At a welding arm's forearm end, this housing carries the bend joint from the left and holds the gears for bend and twist. Datum: forearm end face and centre line. Four M5 (52 mm up and down; 44, 82 left) and two 4 mm dowels (54 up and down, 63 left) fix it. The bend axis crosses 110 mm ahead. Its 60 x 76 x 8 bearing lies 61 to 69 left; its retainer seats at 59 with six M3 on 83 mm. Two 71 mm ring gears fill 69 to 104 left. Their pinions run lengthwise, 18 up at 86 left and 18 down at 90 left, in 10 x 26 x 16 bearing pairs from 52 ahead, driven by spur gears within 18 mm of the datum. A motor plate closes those: two M3 (42, 99 left), two dowels (38 up and down, 98 left). It carries the motors, 21.5 up at 66.3 left and 21.5 down at 70.3 left. A cover on a gasket shuts the gear room at 108 left: four M3 on 84 mm round the bend axis, 30 and 90 degrees either side of straight ahead, and two 40 ahead, 38 up and down. M6 plugs shut four grease ports: above and below the bend axis at 90 left, and in the foot's left edge 10 ahead, 18 up and down. Peak bend torque 66 N m. Fifty a year.

Gear mesh rules this part: three bores must stay true to each other. Milling it from one block of 6061-T6 does that, keeps the arm's end light and needs no pattern.

The foot is 120 x 80 x 22 mm. At 66 N m its screws, 104 mm apart, see only 66 / (2 × 0.104) = 317 N each. Ahead of it the gear case is 92 mm across and 49 mm thick, and all of it stays beyond 59 mm left, so the centre line is free for a torch hose.

The 76 mm bearing bore ends on a 2.5 mm lip and is 0.5 mm deeper than the bearing needs, for a shim that sets the mesh. The gear room behind is 76 mm too, 2.5 mm clear of the ring gears all round.

Each pinion bore steps down from the foot: spur room, 30 mm way, M28 x 1 thread, 26 mm bearing seat. A threaded sleeve clamps the bearing pair against another 0.5 mm shim. All these cuts come from one side; the case is then worked from its two faces, and its two grease ports from above and below.

CAD program (CadQuery, mm):

```python
"""Wrist housing. x runs ahead, y up, z to the right; the forearm's end face lies at x = 990, its centre line at y = z = 0."""

import math
import cadquery as cq


def circle(count, across, first=0, about=(0, 0)):
    """Points on a bolt circle: evenly spaced, or at the angles listed."""
    angles = [first + 360 * k / count for k in range(count)] if isinstance(count, int) else count
    return [(about[0] + across / 2 * math.cos(math.radians(a)), about[1] + across / 2 * math.sin(math.radians(a))) for a in angles]


def corners(wide, high, about=(0, 0)):
    return [(about[0] + i * wide / 2, about[1] + k * high / 2) for i, k in ((-1, -1), (1, -1), (1, 1), (-1, 1))]


def mirrored(half):
    """A symmetric run of points, from its right half."""
    return [(-p[0], *p[1:]) for p in half[::-1]] + half


FOREARM = 1100
PITCH = {3: 0.5, 4: 0.7, 5: 0.8, 6: 1, 8: 1.25, 10: 1.5, 12: 1.75, 16: 2}
CLEAR = {3: 3.4, 4: 4.5, 5: 5.5, 6: 6.6, 8: 9, 10: 11, 12: 13.5, 16: 18}
SLIP = 0.04
SHIM = 0.5
GREASE_PLUG = (6, 6)
WRIST_BEARING = (60, 76, 8)
PINION_BEARING = (10, 26, 16)
WRIST_GEARS = (0.8, 20, 30)  # module, pinion, wheel
PINION_BORE = 21


def centres(gears):
    module, pinion, wheel = gears
    return module * (pinion + wheel) / 2


FOREARM_X = (306, 990)
WRIST_FOOT, WRIST_FOOT_Z, WRIST_FOOT_T = (120, 80), -72, 22
WRIST_SCREWS, WRIST_DOWELS = corners(104, 38, (0, -63)), mirrored([(54, -63)])
WRIST_CASE_D, WRIST_CASE_Z, WRIST_ROOM, WRIST_SHOULDER_D = 92, (-108, -59), (76, -72), 72
WRIST_COVER_SCREWS = circle((-90, -30, 30, 90), 84, about=(FOREARM, 0)) + [(1030, -38), (1030, 38)]
HYPOID_AT = {"bend": (18, -86), "twist": (-18, -90)}  # the pinions' axes
WRIST_MOTOR_TURN = {"bend": 80, "twist": 100}
MOTOR_PLATE_SCREWS = [(0, -99), (0, -42)]
SPUR_ROOM_X = 1008
PINION_BEARING_X = 1042
HYPOID_HEAD = (11, 1082)
WRIST_PINION = [(8 + SLIP, 10, 0.3), (17.6, 10, 0.3), (17.6, 0, 0.3), (8 + SLIP, 0, 0.3)]  # bonded, which spares the small motor a press
SLEEVE_THREAD = (28, 1)
SLEEVE_WAY = 30
SLEEVE_THREAD_X = (1026, 1038.5)
SPUR_ROOM_R = SLEEVE_WAY / 2 + 0.5
PINION_SEAT_X = PINION_BEARING_X + PINION_BEARING[2] + SHIM
MOTOR_PLATE_DOWELS = mirrored([(38, -98)])
WRIST_GREASE_PORT = (FOREARM, -90)
SPUR_GREASE_PORTS = [(1000, y) for y, _ in HYPOID_AT.values()]
BEND_FACE_Z = -42
WRIST_BEARING_BACK = 27
WRIST_RETAINER_SCREWS = circle(6, 83, about=(FOREARM, 0))
FLANGE_DOWEL = (4, 10)


def rod(across, a, b, at, plane="XY"):
    return cq.Workplane(plane).workplane(offset=a).pushPoints(at).circle(across / 2).extrude(b - a)


def tap(size, mouth, end, at, plane="XY"):
    """A blind thread; its core hole goes three pitches deeper."""
    deeper = end + math.copysign(3 * PITCH[size], end - mouth)
    return rod(size, mouth, end, at, plane).union(rod(size - PITCH[size], end, deeper, at, plane))


def spur_room(joint):
    """A band drawn tight round the wheel and the motor's pinion."""
    turn, apart = WRIST_MOTOR_TURN[joint], centres(WRIST_GEARS)
    wheel = HYPOID_AT[joint]
    motor = circle([turn], 2 * apart, about=wheel)[0]
    motor_r = WRIST_PINION[1][0] / 2 + 1.2
    lean = math.degrees(math.acos((SPUR_ROOM_R - motor_r) / apart))
    w = circle([turn + lean, turn + 180, turn - lean], 2 * SPUR_ROOM_R, about=wheel)
    m = circle([turn - lean, turn, turn + lean], 2 * motor_r, about=motor)
    return (
        cq.Workplane("YZ", origin=(start, 0, 0))
        .moveTo(*w[0])
        .threePointArc(w[1], w[2])
        .lineTo(*m[0])
        .threePointArc(m[1], m[2])
        .close()
        .extrude(SPUR_ROOM_X - start)
    )


start = FOREARM_X[1]
foot_end = start + WRIST_FOOT_T
half = WRIST_CASE_D / 2
low, high = WRIST_CASE_Z

foot = (
    cq.Workplane("YZ", origin=(start, 0, WRIST_FOOT_Z))
    .rect(*WRIST_FOOT)
    .extrude(WRIST_FOOT_T)
    .edges("|X")
    .fillet(16)
)
case = (
    cq.Workplane("XY", origin=(0, 0, low))
    .moveTo(foot_end, -half)
    .lineTo(FOREARM, -half)
    .threePointArc((FOREARM + half, 0), (FOREARM, half))
    .lineTo(foot_end, half)
    .close()
    .extrude(high - low)
)

# the wrist's room, shoulder and bearing seat with its lead-in chamfer
bearing_r, shoulder_r, room_r = WRIST_BEARING[1] / 2, WRIST_SHOULDER_D / 2, WRIST_ROOM[0] / 2
seat_z = BEND_FACE_Z - WRIST_BEARING_BACK - SHIM
lead = 0.5
wrist_bore = (
    cq.Workplane("XZ", origin=(FOREARM, 0, 0))
    .polyline([
        (0, low),
        (room_r, low),
        (room_r, WRIST_ROOM[1]),
        (shoulder_r, WRIST_ROOM[1]),
        (shoulder_r, seat_z),
        (bearing_r, seat_z),
        (bearing_r, high - lead),
        (bearing_r + lead, high),
        (0, high),
    ])
    .close()
    .revolve(360, (0, 0), (0, 1))
)

housing = (
    foot.union(case)
    .cut(wrist_bore)
    .cut(tap(3, high, high - 7, WRIST_RETAINER_SCREWS))
    .cut(tap(3, low, low + 7, WRIST_COVER_SCREWS))
)

for joint, at in HYPOID_AT.items():
    housing = (
        housing.cut(spur_room(joint))
        .cut(rod(SLEEVE_WAY, SPUR_ROOM_X, SLEEVE_THREAD_X[0], [at], "YZ"))
        .cut(rod(SLEEVE_THREAD[0], *SLEEVE_THREAD_X, [at], "YZ"))
        .cut(rod(SLEEVE_THREAD[0] - SLEEVE_THREAD[1], SLEEVE_THREAD_X[1], PINION_BEARING_X, [at], "YZ"))
        .cut(rod(PINION_BEARING[1], PINION_BEARING_X, PINION_SEAT_X, [at], "YZ"))
        .cut(rod(PINION_BORE, PINION_BEARING_X, HYPOID_HEAD[1], [at], "YZ"))
    )

grease_port = (
    cq.Workplane("XZ")
    .pushPoints([WRIST_GREASE_PORT])
    .circle(GREASE_PLUG[0] / 2)
    .extrude(WRIST_CASE_D, both=True)
)

result = (
    housing.cut(rod(CLEAR[5], start, foot_end, WRIST_SCREWS, "YZ"))
    .cut(rod(FLANGE_DOWEL[0] + 0.05, start, foot_end, WRIST_DOWELS, "YZ"))
    .cut(tap(3, start, start + 7, MOTOR_PLATE_SCREWS, "YZ"))
    .cut(rod(FLANGE_DOWEL[0], start, start + FLANGE_DOWEL[1] / 2, MOTOR_PLATE_DOWELS, "YZ"))
    .cut(grease_port)
    .cut(rod(GREASE_PLUG[0], WRIST_FOOT_Z - WRIST_FOOT[1] / 2, HYPOID_AT["twist"][1], SPUR_GREASE_PORTS))
)
```
